This plate joins the vertical unit of a screw driving robot to its cross rail and drive belt. Datum: the carriage's middle on the rail's centreline, u along the rail, v up, underside on the guide blocks.

- Two guide blocks at u ±22, each with M3 threads on 20 × 25
- Belt clamp from below: M3 at u ±16, v 28; its body, 18 wide, stands through the plate between v 24 and 39.3
- Two spacer blocks on top, 64 × 10, at v −49 and 65: M4 at u ±27, a 4 mm dowel at u 0
- Sensor flag on top: M3 at u 41.5, v −15.3 and −7.3; its blade hangs at v −23.3
- End buffers, 8 across, meet the plate at u ±45, v 8
- At the ends of travel a 16 mm pulley at v 27 comes within 34 of the middle and stands 0.7 above the underside
- Worst load: 200 N upward, 108 in front of the underside
- 200 a year

The load's moment is 200 × 108 = 21.6 N m. The spacer blocks are 114 apart, so each row passes 190 N into the plate.

I mill it from 6 mm 6061-T6, with all holes in the first set-up so that dowels and block screws agree. The middle is 90 wide to meet the buffers, and the wings are 64 wide like the spacer blocks.

Between v 17 and 41 the plate narrows to 44. Without this waist its edge would run into the pulley, which stands higher than the underside. A 23 × 19 window lets the belt clamp through. The weakest section lies there: two strips with 14.2 mm of metal left beside the clamp's screw holes. Bending gives 190 × 37/(14.2 × 36/6) = 82 MPa, well below the alloy's yield of about 275.

The guide blocks' screws sit in shallow 1.5 mm counterbores. The lower edge beside the flag stops at v −21.7, 1 mm from the blade.

CAD program (FreeCAD, mm):

```python
"""X carriage."""

import FreeCAD as App
import Part
from FreeCAD import Vector


def grid(us, vs):
    return [(u, v) for u in us for v in vs]


def both(half, middle=0):
    return middle - half, middle + half


def shifted(points, du=0, dv=0):
    return [(u + du, v + dv) for u, v in points]


CLEARANCE = {3: 3.4, 4: 4.5, 5: 5.5, 6: 6.6, 8: 9}
COUNTERBORE = {3: 6.5, 4: 8, 5: 9.5, 6: 11}
SPOT_FACE = 1.5
LEAD_IN = 0.4
DOWEL_D = 4
COVER_T = 1.2
RAILS = {15: (15, 10, 40, 4.5, 16, 4, 32, 42.1, 26.7, 20, 25, 4), 12: (12, 8, 25, 4.5, 13, 3, 27, 34.7, 21.7, 15, 20, 3.5), 9: (9, 6.5, 20, 3.5, 10, 2, 20, 39.9, 29.9, 16, 15, 3),
         "12 long": (12, 8, 25, 4.5, 13, 3, 27, 45.4, 32.4, 20, 20, 3.5)}
BLOCK_U = both(22)
BELT_V = 27
CARRIAGE_T, CARRIAGE_HALF, WING_HALF, CARRIAGE_MID = 6, 45, 32, 8
SADDLE_SPAN = 57
SADDLE_W = 10
SADDLE_SCREW_U = 27
SADDLE_V = (CARRIAGE_MID - SADDLE_SPAN, -33), both(SADDLE_SPAN, CARRIAGE_MID)  # the second pair is this plate's, one spacer block on each side of the rail; the first is for another carriage
JAW_V = BELT_V + 1
JAW_HALF = 9
JAW_SCREW_U = 16
JAW_SCREWS, JAW_WINDOW = grid(both(JAW_SCREW_U), [JAW_V]), (*both(JAW_HALF + 2.5), JAW_V - 6.5, JAW_V + 12.5)
FLAG_U = 41.5
FLAG_V = -23.3
FLAG_SCREWS = [(0, 8), (0, 16)]
FLAG_OFF = COVER_T / 2 + 1  # from the blade's middle to the edge that it hangs beside
DOWN = Vector(0, 0, -1)


def top(points, z):
    return [Vector(x, y, z) for x, y in points]


def block_holes(size, middles=(0,)):
    return [(u + du, v) for u in middles for du, v in grid(both(RAILS[size][9] / 2), both(RAILS[size][10] / 2))]


def outline(height, *corners):
    """An upright prism on a polygon; a corner's third number is its radius."""
    points = [Vector(corner[0], corner[1], 0) for corner in corners]
    solid = Part.Face(Part.makePolygon(points + points[:1])).extrude(Vector(0, 0, height))
    for u, v, *radius in corners:
        if radius:
            middle = Vector(u, v, height / 2)
            edges = [e for e in solid.Edges if e.CenterOfMass.distanceToPoint(middle) < 0.001]
            solid = solid.makeFillet(radius[0], edges)
    return solid


def window(height, u0, u1, v0, v1, radius):
    return outline(height, (u0, v0, radius), (u1, v0, radius), (u1, v1, radius), (u0, v1, radius))


def drilled(places, diameter, depth):
    return [Part.makeCylinder(diameter / 2, depth, p, DOWN) for p in places]


def clearance(places, size, depth):
    return drilled(places, CLEARANCE[size], depth)


def counterbored(places, size, depth, head):
    heads = drilled(places, COUNTERBORE[size], head)
    return [a.fuse(b) for a, b in zip(heads, clearance(places, size, depth))]


def tapped(places, size, depth):
    """The thread at its major diameter."""
    return drilled(places, size, depth)


def reamed(places, diameter, depth):
    """An H7 seat with its lead-in."""
    tools = []
    for p in places:
        lead_in = Part.makeCone(diameter / 2 + LEAD_IN, diameter / 2, LEAD_IN, p, DOWN)
        seat = Part.makeCylinder(diameter / 2, depth - LEAD_IN, p + DOWN * LEAD_IN, DOWN)
        tools.append(lead_in.fuse(seat))
    return tools


saddles = SADDLE_V[1]

low, high, flag_edge = min(saddles) - SADDLE_W / 2, max(saddles) + SADDLE_W / 2, FLAG_V + FLAG_OFF
end = [(WING_HALF, low), (WING_HALF, flag_edge, 3.5), (CARRIAGE_HALF, flag_edge), (CARRIAGE_HALF, BELT_V - 10), (22, BELT_V - 10, 3.5)]
end += [(22, BELT_V + 14, 3.5), (WING_HALF, BELT_V + 14), (WING_HALF, high)]

plate = outline(CARRIAGE_T, *end, *[(-u, *rest) for u, *rest in end[::-1]])
plate = plate.cut(window(CARRIAGE_T, *JAW_WINDOW, 2.5))

holes = counterbored(top(block_holes(15, BLOCK_U), CARRIAGE_T), 3, CARRIAGE_T, SPOT_FACE)
holes += clearance(top(JAW_SCREWS, CARRIAGE_T), 3, CARRIAGE_T)
holes += tapped(top(grid(both(SADDLE_SCREW_U), saddles), CARRIAGE_T), 4, CARRIAGE_T)
holes += reamed(top(grid([0], saddles), CARRIAGE_T), DOWEL_D, CARRIAGE_T)
holes += tapped(top(shifted(FLAG_SCREWS, FLAG_U, FLAG_V), CARRIAGE_T), 3, CARRIAGE_T)
plate = plate.cut(holes).removeSplitter()

result = plate
Part.show(result)
```
